A pump box shows one large figure through a smoked window, lit by lamps on the circuit board below. We need the piece that keeps the light of the seven segments apart. The segments' centrelines form a figure 47 x 27 mm. Measured up from the board, the window's underside is at 5 mm, and a deck in the case lies from 3.4 to 5 mm, with an opening of 34.3 x 54.3 mm round the figure. The board is 58 mm wide, measured along the figure's 47 mm and centred on it, and 1.6 mm thick, with two 2.2 mm holes for locating, 7 mm right and 17 mm below the figure's middle, and 7 mm left and 6 mm below. Foam presses the board upward all the time. That push must reach the deck, because the window is only glued on. Make it for 30,000 boxes a year.

Each segment gets its own well, 3.4 mm wide, with walls at least 1.1 mm thick that reach down to the board, so light can't leak sideways. A plate 34 x 54 mm joins the wells and fills the deck's opening with 0.15 mm to spare. It ends 4.7 mm above the board, 0.3 mm short of the window, and so never pushes on the glue.

The foam's push goes through six lugs, three along each short edge of the figure. They are 3.4 mm high and reach out to the board's edges, where they stand between the board and the underside of the deck.

Two pegs, 1.9 mm at their tips, drop into the board's holes and hold the wells over their lamps.

Black ABS is opaque at these walls. It is injection moulded, parted under the plate, and every well tapers by 1° so that its core draws out.

The model, in build123d:

```python
"""Light mask. A light well round each segment of the figure. Six lugs stand between board and deck, so that the foam under the board pushes on the deck and not on the window's adhesive.
Origin on the board's top, 1 mm left of the figure's middle; x to the right, y up the figure, z toward the window"""

from math import radians, tan
from build123d import *

DRAFT = 1
RIB, RIB_DRAFT = 1.2, 0.6
CASE_H = 40
FACE_T = 1.2
DECK_T = 1.6
FIGURE_X, FIGURE_L, FIGURE_W, SEGMENT_W = 1, 47, 27, 3.4
SEGMENTS = [(FIGURE_X, FIGURE_L / 2 * k, 0) for k in (1, 0, -1)] + [(FIGURE_X + FIGURE_W / 2 * i, FIGURE_L / 4 * k, 90) for i in (1, -1) for k in (1, -1)]
MASK_L, MASK_W, MASK_WALL, MASK_GAP = 34, 54, 1.1, 0.3  # MASK_GAP: under the window
LUG_L, LUG_PITCH = 3.4, 9
MASK_PEGS = [(FIGURE_X + 7, -17), (FIGURE_X - 7, -6)]
BOARD_W = 58
BOARD_T = 1.6
BOARD_TOP = 33.8


def post(x, y, z0, z1, d, draft=RIB_DRAFT):
    """A round boss or hole from its root at z0 to its tip at z1, where it is d across."""
    return Solid.make_cone(d / 2 + abs(z1 - z0) * tan(radians(draft)), d / 2, abs(z1 - z0), Plane((x, y, z0), z_dir=(0, 0, z1 - z0)))


DECK_Z = CASE_H - FACE_T - DECK_T
MASK_H, LUG_H = CASE_H - FACE_T - MASK_GAP - BOARD_TOP, DECK_Z - BOARD_TOP


def segment_length(turn):
    return (FIGURE_L / 2 if turn else FIGURE_W) - SEGMENT_W - 1.4


with BuildPart() as mask:
    with BuildSketch(Plane.XY.offset(LUG_H)):
        with Locations((FIGURE_X, 0)):
            RectangleRounded(MASK_L, MASK_W, 2)
    extrude(amount=MASK_H - LUG_H, taper=DRAFT)
    with BuildSketch(Plane.XY.offset(LUG_H)):
        for x, y, turn in SEGMENTS:
            with Locations((x, y)):
                SlotOverall(segment_length(turn) + 2 * MASK_WALL + 1, SEGMENT_W + 2 * MASK_WALL, rotation=turn)
    extrude(amount=-LUG_H, taper=DRAFT)
    with BuildSketch(Plane.XY.offset(LUG_H)):
        with Locations((FIGURE_X, 0)):
            with GridLocations(LUG_PITCH, BOARD_W - LUG_L, 3, 2):
                Rectangle(RIB, LUG_L)
    extrude(amount=-LUG_H, taper=RIB_DRAFT)
    with BuildSketch(Plane.XY.offset(MASK_H)):
        for x, y, turn in SEGMENTS:
            with Locations((x, y)):
                SlotOverall(segment_length(turn), SEGMENT_W, rotation=turn)
    extrude(amount=-MASK_H, taper=DRAFT, mode=Mode.SUBTRACT)
    add([post(x, y, LUG_H, -BOARD_T, 1.9) for x, y in MASK_PEGS])

result = mask.part
```
